A coil spring presses a vehicle's drive wheel to the floor, and this part holds the spring's upper end down to the chassis and keeps the coil straight. Heights are from the top of the 4 mm chassis floor, which has a 6.6 mm hole on the spring's axis, open to tools from below only. The spring is 20 mm outside and 15.4 mm inside, 84 mm long when free and 50 mm when fitted. It stands on a 6 mm thick lug with a 14 mm hole, whose top is normally 26 mm up but moves between 22 and 31 mm, tilting by about 4°. The spring pushes with up to 153 N. Above 70 mm, nothing may stand more than 12 mm from the axis. Fitters have no spring press; 400 are made a year.

Without a press, the screw itself has to compress the spring. When the spring is free, the rod stands 34 mm above its final place. An M6 x 45 screw reaches 41 mm above the floor, so it already has 7 mm of thread in the rod's foot and can draw it down. Once seated, the screw runs past the 17.6 mm of thread, so an 8 mm bore, drilled from the head, makes room for it.

The rod is turned from free-cutting steel and zinc-plated. Its head, 21 mm across and 3 mm thick, covers the spring's end; its underside is at 76 mm, which sets the 50 mm fitted length. The upper shank is 14 mm, 0.7 mm clear of the coil all round. Below 34 mm it narrows to 11 mm, so the tilting lug has 1.5 mm of room when level.

The thinnest wall is 1.5 mm. At 153 N over 45 mm² it carries 3.4 MPa.

The part in CadQuery (millimetres):

```python
"""Guide rod."""

from math import radians, tan
import cadquery as cq

LEAD = 0.3  # small lead-in
EDGE = 0.5  # lead-in of spigots and large bores
CHASSIS_THICK = 4
FLOOR_Z = 18
FLOOR_TOP = FLOOR_Z + CHASSIS_THICK
SPRING_Z = 48
SPRING_FITTED = 50
ROD_STEM_R, ROD_STEM, ROD_GUIDE_R, ROD_HEAD_R, ROD_HEAD = 5.5, 34, 7, 10.5, 3  # the guide rod in that spring
ROD_SCREW = 6
ROD_BORE_R = 4
ROD_BORE_DEPTH = 61


def drill_point(d):
    return d / 2 / tan(radians(70))


ROD_SEAT = SPRING_Z + SPRING_FITTED - FLOOR_TOP
ROD_TOP = ROD_SEAT + ROD_HEAD
ROD_BORE_END = ROD_TOP - ROD_BORE_DEPTH
ROD_THREAD = ROD_BORE_END - drill_point(2 * ROD_BORE_R - ROD_SCREW)


def guide_rod_section():
    return [(ROD_SCREW / 2, 0), (ROD_STEM_R, 0), (ROD_STEM_R, ROD_STEM), (ROD_GUIDE_R, ROD_STEM + ROD_GUIDE_R - ROD_STEM_R), (ROD_GUIDE_R, ROD_SEAT),
            (ROD_HEAD_R, ROD_SEAT), (ROD_HEAD_R, ROD_TOP), (ROD_BORE_R, ROD_TOP), (ROD_BORE_R, ROD_BORE_END), (ROD_SCREW / 2, ROD_THREAD)]


def make_guide_rod():
    """Its head is the drive spring's upper seat. The long screw catches it while the spring is still free, and draws it down onto the chassis."""
    return (
        cq.Workplane("XZ")
        .polyline(guide_rod_section())
        .close()
        .revolve(360, (0, 0), (0, 1))
        .faces("<Z").edges().chamfer(EDGE)
        .faces(">Z").edges().chamfer(EDGE)
        # underside of the head
        .edges("%CIRCLE").edges(cq.selectors.RadiusNthSelector(-1)).edges("<Z").chamfer(LEAD)
    )


result = make_guide_rod()
```
